A hand-turned worm tilts and holds a welding table through this toothed wheel on the table's pivot. Datum: the pivot axis and the face of the pivot's flange.

- Pivot: 36 mm seat and 68 mm flange. Fixings on a 54 mm circle: four M6 at 45° and two 6 mm dowels at 0 and 180°.
- Worm: axis 95.28 mm below the pivot and 16 mm from the flange face. Single start, right hand, normal module 2.5, 30 mm pitch diameter, 4.78° lead angle, 20° pressure angle, hardened and polished. Its thread is 42 mm long.
- 64-tooth pitch, 0.15 mm backlash.
- Measured from the wheel's lower centre line, the mesh moves from 20° on one side to 70° on the other, plus half a degree at each end.
- Above, a table turns 84 mm from the pivot axis.
- Frame screw heads stand 36.5 mm from the flange face.
- Along the worm, a 35 mm thrust washer on its shaft starts 30.5 mm to one side of the pivot. The worm's bearing blocks start 38 mm to either side, with their tops 75.3 mm below the pivot. Only the sole of the block on the washer's side reaches further in, to 10 mm from the pivot; it stands 35 mm from the flange face.
- Torque 70 N·m. Open, greased mesh; 300 a year.

Half a wheel is enough. The mesh reaches 70.5° from the centre line and the worm's half length covers another 15°, so teeth over 90° each way suffice. A full wheel of 83.5 mm radius would nearly touch the table.

Grey iron runs well against a hardened worm and is cheap to sand cast at this volume. The rim is 18 mm wide, centred on the worm. A 68 mm boss reaches the flange, so the hub is 25 mm thick and the back stays flat for the mould. Two pockets leave a 5 mm web where little stress passes.

Back, bore, rim and a throat that wraps the worm are turned together, so the teeth run true to the pivot. The teeth are hobbed as helical ones at the worm's lead angle and lapped in until they bear about 4 mm wide. Tooth force is 70 / 0.0803 = 870 N. Spread to some 15 mm at the root, that gives 870 / (15 × 2.5 × 0.42) = 55 MPa, modest for iron. Dowels carry the torque, and screws clamp.

The part in build123d (millimetres):

```python
"""Sector. Grey iron over a hard, polished worm. The pivot is the z axis; z = 0 is the middle of the rim, in line with the worm's axis, and the boss meets the pivot's flange at z = 16."""

from math import acos, asin, cos, degrees, pi, radians, sin, tan
from build123d import *

HUB_CIRCLE, DOWEL = 54, 6
TRUNNION_SEAT = 36
RIGHT_FLANGE_T = 8
WORM_MODULE, WORM_PD, SECTOR_TEETH, WORM_BACKLASH = 2.5, 30, 64, 0.15
PRESSURE_ANGLE = 20
LEAD_ANGLE = degrees(asin(WORM_MODULE / WORM_PD))
AXIAL_MODULE = WORM_MODULE / cos(radians(LEAD_ANGLE))
SECTOR_R = AXIAL_MODULE * SECTOR_TEETH / 2
WORM_X, WORM_V = 150, -(SECTOR_R + WORM_PD / 2)
SECTOR_T, SECTOR_OD, SECTOR_HUB, SECTOR_BOSS, SECTOR_DRAFT, CAST_R = 18, 167, 39, 68, 2, 3
POCKET_IN, POCKET_OUT, POCKET_SPAN, POCKET_ANGLE, POCKET_R, SECTOR_WEB = 42, 66, 68, 41, 5, 5
THROAT_R = WORM_PD / 2 - WORM_MODULE
CRADLE_RIGHT = 126
SECTOR_REACH = WORM_X - CRADLE_RIGHT - RIGHT_FLANGE_T
CLEARANCE = {3: 3.4, 4: 4.5, 5: 5.5, 6: 6.6, 8: 9}
ABOVE = (Align.CENTER, Align.CENTER, Align.MIN)


def polar(r, angle):
    return r * cos(radians(angle)), r * sin(radians(angle))


def circle_of(d, count, start=45):
    return [polar(d / 2, start + k * 360 / count) for k in range(count)]


HUB_HOLES, DOWEL_HOLES = circle_of(HUB_CIRCLE, 4), circle_of(HUB_CIRCLE, 2, 0)


def half_section(*corners):
    """The half section of a round piece about z. Corners are (diameter, z), or (diameter, z, chamfer)."""
    spots, points = [Vector(c[0] / 2, c[1]) for c in corners], []
    for k, (corner, spot) in enumerate(zip(corners, spots)):
        if len(corner) == 3:
            points += [spot + (other - spot).normalized() * corner[2] for other in (spots[k - 1], spots[(k + 1) % len(spots)])]
        else:
            points.append(spot)
    with BuildSketch(Plane.XZ) as section:
        Polygon(*points, align=None)
    return section.sketch


def tooth_gap(module, teeth, backlash):
    """The gap between two involute teeth, about +x."""
    r, angle = module * teeth / 2, radians(PRESSURE_ANGLE)
    base, root, tip = r * cos(angle), r - 1.25 * module, r + 1.5 * module

    def half(radius):
        a = acos(min(base / radius, 1))
        return degrees((pi * module / 2 + backlash) / (2 * r) + tan(a) - a - tan(angle) + angle)

    start = max(base, root)
    radii = [start + (tip - start) * (k / 5) ** 1.5 for k in range(6)]
    with BuildSketch() as gap:
        with BuildLine():
            for s in (1, -1):
                Spline(*[polar(v, s * half(v)) for v in radii])
                if start > root:
                    Line(polar(root, s * half(root)), polar(start, s * half(start)))
            ThreePointArc(polar(root, -half(root)), (root, 0), polar(root, half(root)))
            Line(polar(tip, -half(tip)), polar(tip, half(tip)))
        make_face()
    return gap.sketch.face()


def sector_casting(stock=0.0):
    """Half a wheel on a full hub, as cast: its back is flat, its boss points to +z and its rim to -y; stock is left where it is machined."""
    lean, back, face, top = tan(radians(SECTOR_DRAFT)), -SECTOR_T / 2, SECTOR_T / 2, SECTOR_REACH + stock
    rim, grown = SECTOR_OD / 2 + stock + SECTOR_T * lean, stock * lean
    with BuildSketch() as pocket:
        Circle(POCKET_OUT)
        Circle(POCKET_IN, mode=Mode.SUBTRACT)
        Polygon((0, 0), polar(2 * POCKET_OUT, -POCKET_SPAN / 2), polar(2 * POCKET_OUT, POCKET_SPAN / 2), align=None, mode=Mode.INTERSECT)
        fillet(pocket.vertices().filter_by(lambda v: abs(v.Y) > 1), POCKET_R)
    with BuildPart() as casting:
        with BuildSketch(Plane.XY.offset(back - stock)) as outline:
            Circle(rim + grown)
            with Locations((0, grown)):
                Rectangle(4 * rim, 2 * rim, align=(Align.CENTER, Align.MAX), mode=Mode.INTERSECT)
            Circle(SECTOR_HUB + grown)
            fillet(outline.vertices().filter_by(lambda v: abs(v.X) < POCKET_IN and abs(v.Y) < 1), POCKET_R)
        extrude(amount=SECTOR_T + stock, taper=SECTOR_DRAFT)
        for s in (1, -1):
            with BuildSketch(Plane.XY.offset(face)):
                add(pocket.sketch, rotation=-90 + s * POCKET_ANGLE)
            extrude(amount=SECTOR_WEB - SECTOR_T, taper=SECTOR_DRAFT, mode=Mode.SUBTRACT)
        fillet(casting.edges().filter_by(lambda e: abs(e.center().Z - back - SECTOR_WEB) < 0.01), CAST_R)
        with Locations((0, 0, face)):
            Cone(SECTOR_BOSS / 2, SECTOR_BOSS / 2 - (top - face) * lean, top - face, align=ABOVE)
        fillet(casting.edges().filter_by(GeomType.CIRCLE).filter_by(lambda e: abs(e.radius - SECTOR_BOSS / 2) < 0.01), CAST_R)
    return casting.part


def sector_turned():
    """The round that the lathe leaves: bore, rim, and the throat that wraps the worm."""
    with BuildPart() as turned:
        revolve(half_section((TRUNNION_SEAT, -SECTOR_T / 2), (SECTOR_OD, -SECTOR_T / 2), (SECTOR_OD, SECTOR_REACH), (TRUNNION_SEAT, SECTOR_REACH, 0.6)), Axis.Z)
        Torus(-WORM_V, THROAT_R, mode=Mode.SUBTRACT)
    return turned.part


gap = tooth_gap(AXIAL_MODULE, SECTOR_TEETH, WORM_BACKLASH).outer_wire()
reach = SECTOR_T / 2 + 1
twist = degrees(reach * tan(radians(LEAD_ANGLE)) / SECTOR_R)
cut = Solid.make_loft([Pos(0, 0, s * reach) * Rot(0, 0, s * twist) * gap for s in (-1, 1)], ruled=True)
with BuildPart() as sector:
    add(sector_casting())
    add(sector_turned(), mode=Mode.INTERSECT)
    with Locations(*HUB_HOLES):
        Hole(CLEARANCE[6] / 2)
    with Locations(*DOWEL_HOLES):
        Hole(DOWEL / 2)
    with PolarLocations(0, SECTOR_TEETH // 2, 180 + 180 / SECTOR_TEETH, 180):
        add(cut, mode=Mode.SUBTRACT)

result = sector.part
```
